- Separates the end of a steel leaf spring from the part that it is clamped to, so that the spring doesn't fret and crack there.
- One lies on each face of both ends of three leaves: 12 a machine, 1,440 a year.
- Datum: the midpoint between the joint's two M10 screws, 36 mm apart.
- The leaf is 68 mm wide and ends 12 mm beyond the screws' line, with corners of 2 mm radius. On the other side its free length must start 12 mm from that line.
- The opposite faces are steel bars with edges rounded to 1 mm, a steel plate or an aluminium seat, all at least as wide as the leaf.
- Clamping force: up to about 30 kN a screw, by estimate. The leaf flexes at about 95 Hz.
- Dry, 0–40 °C.

Fretting starts where hard steel rubs on hard steel at each stroke. A softer metal between them takes the rubbing, so the shim is aluminium. It must not squeeze out, though: 60 kN on some 1,300 mm² is 46 N/mm², and 5052-H32 yields at about 190.

The outline is that of the leaf's end, 68 × 24 mm with 2 mm corners. Its edge lies 12 mm from the screws, just where the leaf's free length has to begin.

Two 11 mm holes clear the M10 screws by 0.5 mm all round. The shape is symmetrical both ways, so the same piece fits all twelve places and can't be put in wrongly.

It is laser cut from 0.91 mm sheet, with no tool to pay for, and tumbled to take off burrs that would keep it from lying flat.

The part in OpenSCAD (millimetres):

```openscad
// Shim.

$fn = 96;

CLEARANCE_10 = 11;  // ISO 273 medium
SPRING_W = 68;
SPRING_END = 12;
SPRING_HOLE_PITCH = 36;
SHIM_T = 0.91;
SPRING_CORNER = 2;
thickness = SHIM_T;
hole = CLEARANCE_10;
corner = SPRING_CORNER;

module plan() {
    difference() {
        offset(r = corner)
            square([SPRING_W - 2 * corner, 2 * SPRING_END - 2 * corner], center = true);
        for (x = [-1, 1] * SPRING_HOLE_PITCH / 2)
            translate([x, 0])
                circle(d = hole);
    }
}

module bar() {
    linear_extrude(height = thickness)
        plan();
}

bar();
```
